A laser receiver has to stand above each lift of a concrete screed, and this part holds it up. Its foot drops 75 mm into a socket of 32 mm bore, where a hand lever with an M8 screw clamps it. The receiver weighs 2 kg, is 347 mm tall, slides over the part with a 32 mm bore and is clamped by its own lever. It should be adjustable by about 190 mm in height to suit the laser. Shocks of 5 g are common, and sway goes straight into the levelled surface. Two a machine, or 240 a year, all used outdoors and taken off by hand for transport.

Socket and receiver both ask for a plain round of just under 32 mm, so this is a standard tube of 31.75 mm, sawn to length. Aluminium 6061-T6 resists rust in the sliding fit and is light to lift off.

The length adds up: 75 mm in the socket, 347 for the receiver and 193 for setting its height make 615 mm.

The wall is 3 mm, which also backs the clamping screws. With the receiver at the top, its middle is 366 mm above the socket, and a 5 g shock is 100 N and 37 N m: 21 MPa in the tube, and a sway of 0.8 mm. No holes or flats are cut, so the receiver can be clamped at any height and turned any way.

The model, in CadQuery:

```python
"""Mast."""

import cadquery as cq

SOCKET_Z = 1660
SOCKET_L = 100
SOCKET_DEEP = 75
MAST_D, MAST_WALL, MAST_TOP = 31.75, 3, 2300
MAST_Z = SOCKET_Z + SOCKET_L - SOCKET_DEEP

mast = (
    cq.Workplane("XY")
    .circle(MAST_D / 2)
    .circle(MAST_D / 2 - MAST_WALL)
    .extrude(MAST_TOP - MAST_Z)
)

result = mast
```
